Two 2.5 mm decks of a small indoor robot car must be held 22.5 mm apart at three points, which makes 9,000 pieces a year. At each point an M3 screw or threaded rod enters along the axis from both ends, up to 8 mm deep, and neighbours come as close as 4.5 mm to that axis. In a collision the upper deck is pushed sideways with up to 32 N, and one post may have to take all of it.

A plain tube does this job, so the spacer is sawn from nylon tube to 22.5 mm and tapped M3 at both ends. Nylon takes a thread well and needs no insert.

The outside is 7 mm, which leaves 2 mm of wall around the thread and 1 mm to the nearest neighbour. With both ends clamped, 32 N gives 32 × 11.25 = 360 N mm at the end. Over the tapped section's 32 mm³ that is about 11 MPa, which nylon bears easily.

Each thread is 9.5 deep, 1.5 more than the deepest screw or rod reaches. The 3.5 mm between the threads stays at the 2.5 bore. A 0.4 lead-in at each mouth starts the screw straight.

The model, in CadQuery:

```python
"""Deck spacer."""

import cadquery as cq

DECK_GAP = 22.5  # between the decks: the spacer's length
M3 = 3
M3_CORE = 2.5
SPACER_D, SPACER_BORE, SPACER_THREAD_L, SPACER_LEAD_IN = 7, M3_CORE, 9.5, 0.4  # tapped M3 at both ends

spacer = (
    cq.Workplane("XY")
    .circle(SPACER_D / 2)
    .extrude(DECK_GAP)
    .faces(">Z")
    .workplane()
    .hole(SPACER_BORE)
)
for end in ("<Z", ">Z"):
    spacer = spacer.faces(end).workplane().hole(M3, SPACER_THREAD_L)
spacer = (
    spacer.faces("<Z or >Z")
    .edges(cq.selectors.RadiusNthSelector(0))
    .chamfer(SPACER_LEAD_IN)
)

result = spacer
```
